Wall behind the pilot of a small passenger multicopter. It ties ring frame, keel rails and battery racks together. Origin: ground under the landing feet, y forward; its cockpit face is at y −290.

Above: ring underside at height 471, M6 screws at x ±85, ±168, y −311.5; nuts 12.7 across hang below it at (±129, −330). Below: 30 mm rails at x ±275, top at height 178, climbing rearward at 12.5°. Rack tabs: x ±299, heights 235 to 415. Tail-first landings press 636 N aft round each fan.

In front, an insulating panel covers x ±200, heights 216 to 412. Its M5 screws are at x ±25, ±175, height 362, and ±95, ±155, height 242; M4 at (±185, 235), (±40, 310). Behind, 60 mm fans of 57 bore at (±249, 262), M4 on a 50 square; their leads cross at (±190, 432). Cockpit air must pass to the tail. Six a year.

One bent sheet can reach ring and rails at six a year without tooling, so I use 2.5 mm 5052-H32, which bends well. The web is 624 mm wide, enough for rails and rack tabs.

The upper flange turns to the tail under the ring and takes four captive M6 nuts, so those screws are driven from above. Where the ring's own nuts hang down, 28 mm holes make room. The lower flange turns forward and follows the rails' 12.5° slope, so it lies flat for its rivets. Three rivets join each rack tab; even if they alone held the 636 N, that is 212 N each.

Two 106 × 136 mm windows save weight. They lie wholly behind the insulating panel, so the wall stays closed there. Below the panel, three slots of 100 × 22 mm let the cockpit's air through. The fans get 57 mm openings to match their bore, and a 20 mm hole on each side takes a grommet for the fan lead.

CAD program (build123d, mm):

```python
"""Rear bulkhead."""

import math
from build123d import *

LOW, HIGH = 474, 494
ARMS = [("Front", 520, 1100, 26, LOW), ("Side", 985, 410, 69.5, HIGH), ("Side", 957, -402, 114, HIGH), ("Rear", 405, -1030, 158.5, LOW)]
SPAR_END = {"Front": 730, "Side": 770, "Rear": 770}
ROOT_BOLTS = (18, 82)
HULL_WALL = 1.6
BOND = 0.15  # glue line
BELLY_Z = 85
PORT_PITCH = 127
RING_T = 3
RING_LOW = LOW - RING_T
RAIL_X = 275
RAIL = 30
RAIL_Z = BELLY_Z + HULL_WALL + BOND
RAIL_KINK = -20
RAIL_RISE = 12.5
SHEET_T, BULKHEAD_T, FLANGE = 2, 2.5, 34
FRONT_BULKHEAD_Y, REAR_BULKHEAD_Y, BULKHEAD_HALF = 522, -290, 312  # the faces toward the cockpit
RING_BOLTS_X = {"Front": (180, 274), "Rear": (85, 168)}
BOLT_IN, RIVET_IN, RIVET_PAIR = 19, 20, 7.5  # from a web's face
RIVET_HOLE = 4.9
CLINCH = {4: (5.4, 0.9, 7.9, 2), 6: (8.7, 0.9, 11, 4), 8: (10.5, 2.2, 12.7, 5.5)}  # self-clinching nuts: hole, shank, body, height
FLOOR_RIVETS = (340, 430)
RACK_RIVETS_Z, RACK_RIVET_X = (235, 325, 415), 299
FAN_AT = (249, 262)
FAN_PITCH = 50
FAN_BORE = 57
FUSE_X = 100
FUSE_Z = 362
CONTACTOR_X = 125
CONTACTOR_Z = 262
GUARD_POSTS = ((185, 235), (40, 310))
GROMMET = (20, 15, 25, 2)  # hole, bore, flange and its thickness
FAN_LEAD_AT = (190, 432)
CLEAR = {3: 3.4, 4: 4.5, 5: 5.5, 6: 6.6, 8: 9}
SIDES = (1, -1)


def sin(angle):
    return math.sin(math.radians(angle))


def cos(angle):
    return math.cos(math.radians(angle))


def tan(angle):
    return math.tan(math.radians(angle))


def corner(before, at, after, radius):
    """Start, middle and end of the arc that rounds a corner."""
    u, v = (before - at).normalized(), (after - at).normalized()
    half = u.get_angle(v) / 2
    return at + u * (radius / tan(half)), at + (u + v).normalized() * (radius / sin(half) - radius), at + v * (radius / tan(half))


def path(points, radii, closed=False):
    """Straights between the points, with each corner rounded by its radius."""
    points, count = [Vector(p) for p in points], len(points)
    turns = [corner(points[k - 1], p, points[(k + 1) % count], r) if r else (p, None, p) for k, (p, r) in enumerate(zip(points, radii))]
    edges = []
    for k, (start, middle, end) in enumerate(turns):
        if middle is not None:
            edges.append(Edge.make_three_point_arc(start, middle, end))
        if closed or k < count - 1:
            edges.append(Edge.make_line(end, turns[(k + 1) % count][0]))
    return Wire(edges)


def outline(corners):
    """A face from corners (x, y, radius), looking up."""
    if sum(a[0] * b[1] - b[0] * a[1] for a, b in zip(corners, corners[1:] + corners[:1])) < 0:
        corners = corners[::-1]
    return Face(path([c[:2] for c in corners], [c[2] for c in corners], closed=True))


def strip(points, thickness, radius=None):
    """The section of a bent sheet or strap. The points lie on one face, and the metal lies left of them."""
    radius, points = radius or thickness, [Vector(p) for p in points]
    ways = [(b - a).normalized() for a, b in zip(points, points[1:])]
    near, far = [], []
    for p, u, v in zip(points, ways[:1] + ways, ways + ways[-1:]):
        turn = u.cross(v).Z
        radii = (0, 0) if abs(turn) < 1e-9 else (radius + thickness, radius)[::1 if turn > 0 else -1]
        q = p + Vector(0, 0, 1).cross(u + v) * (thickness / (1 + u.dot(v)))
        near.append((p.X, p.Y, radii[0]))
        far.append((q.X, q.Y, radii[1]))
    return outline(near + far[::-1])


def facing(at, way):
    """A place whose z points that way."""
    return Plane(at, z_dir=way).location


def holes(places, diameter, deep, out=1.0):
    """Drills at places whose z points out of the work."""
    return [place * Solid.make_cylinder(diameter / 2, deep + out, Plane.XY.offset(-deep)) for place in places]


def arm_place(k, side=1):
    """On the inboard rotor's axis, level with the tube's underside; x points outward."""
    _, x, y, bearing, z = ARMS[k]
    return Location((side * x, y, z), (0, 0, 90 - side * bearing))


def rail_place(y, side=1):
    """On a keel rail's underside; z points into the rail."""
    rise = RAIL_RISE if y < RAIL_KINK else 0
    return Location((side * RAIL_X, y, RAIL_Z + (RAIL_KINK - y) * tan(rise)), (-rise, 0, 0))


def root_bolts(kind):
    return [at - SPAR_END[kind] for at in ROOT_BOLTS]


def ring_bolts(kind):
    y = {"Front": FRONT_BULKHEAD_Y - BOLT_IN, "Rear": REAR_BULKHEAD_Y - BULKHEAD_T - BOLT_IN}[kind]
    return [(side * x, y) for x in RING_BOLTS_X[kind] for side in SIDES]


def pairs(x, y):
    return [(side * x, y) for side in SIDES]


REAR_RIVET_Y = REAR_BULKHEAD_Y + RIVET_IN - RAIL * sin(RAIL_RISE)  # on the rail's underside


def rail_rivets(side=1):
    """On the rail's top: floor, front bulkhead, rear bulkhead."""
    top = lambda y, x=0: rail_place(y, side) * Pos(x, 0, RAIL)
    return [top(y) for y in FLOOR_RIVETS], [top(FRONT_BULKHEAD_Y - RIVET_IN - 10, x * RIVET_PAIR) for x in SIDES], [top(REAR_RIVET_Y, x * RIVET_PAIR) for x in SIDES]


def across(profile, half):
    """A side view (y, z) drawn out to both sides."""
    return Solid.extrude(Plane.YZ.offset(-half) * profile, (2 * half, 0, 0))


def rack_rivets(side):
    """On the racks' end tabs; z points away from the bulkhead."""
    return [facing((side * RACK_RIVET_X, y + way * SHEET_T, z), (0, way, 0)) for y, way in ((FRONT_BULKHEAD_Y, -1), (REAR_BULKHEAD_Y, 1)) for z in RACK_RIVETS_Z]


def panel_fixings():
    """x, z and thread of all that is screwed through the rear bulkhead and the power panel."""
    return ([(side * (FUSE_X + way * 75), FUSE_Z, 5) for side in SIDES for way in SIDES] + [(side * CONTACTOR_X + way * 30, CONTACTOR_Z - 20, 5) for side in SIDES for way in SIDES]
            + [(side * x, z, 4) for x, z in GUARD_POSTS for side in SIDES])


def fan_screws():
    return [(i * FAN_PITCH / 2, j * FAN_PITCH / 2) for i in SIDES for j in SIDES]


y, seat = REAR_BULKHEAD_Y - BULKHEAD_T, lambda y: rail_place(y).position.Z + RAIL / cos(RAIL_RISE)
with BuildPart() as bulkhead:
    add(across(strip([(y - FLANGE, RING_LOW - BULKHEAD_T), (y, RING_LOW - BULKHEAD_T), (y, seat(y)), (y + FLANGE, seat(y + FLANGE))], BULKHEAD_T), BULKHEAD_HALF))
    with BuildSketch(Plane.XZ.offset(-y + 1)):
        with Locations((0, 205)):
            with GridLocations(PORT_PITCH, 0, 3, 1):
                SlotOverall(100, 22)  # let the cockpit's air through to the tail
        with Locations(*pairs(*FAN_AT)):
            Circle(FAN_BORE / 2)
            with Locations(*fan_screws()):
                Circle(CLEAR[4] / 2)
        with Locations(*pairs(*FAN_LEAD_AT)):
            Circle(GROMMET[0] / 2)
        with Locations(*pairs(FUSE_X + 7, 330)):
            RectangleRounded(106, 136, 20)
    extrude(amount=-5, mode=Mode.SUBTRACT)
    add(holes([Pos(*p, RING_LOW) for p in ring_bolts("Rear")], CLINCH[6][0], 5), mode=Mode.SUBTRACT)
    add(holes([arm_place(3, side) * Pos(root_bolts("Rear")[0], 0) for side in SIDES], 28, 8), mode=Mode.SUBTRACT)  # room for a root bolt's nut
    add(holes([place for side in SIDES for place in rail_rivets(side)[2]], RIVET_HOLE, 1, 8) + holes([place for side in SIDES for place in rack_rivets(side)[3:]], RIVET_HOLE, 8), mode=Mode.SUBTRACT)
    add([drill for x, z, size in panel_fixings() for drill in holes([facing((x, y, z), (0, -1, 0))], CLEAR[size], 5)], mode=Mode.SUBTRACT)

result = bulkhead.part
```
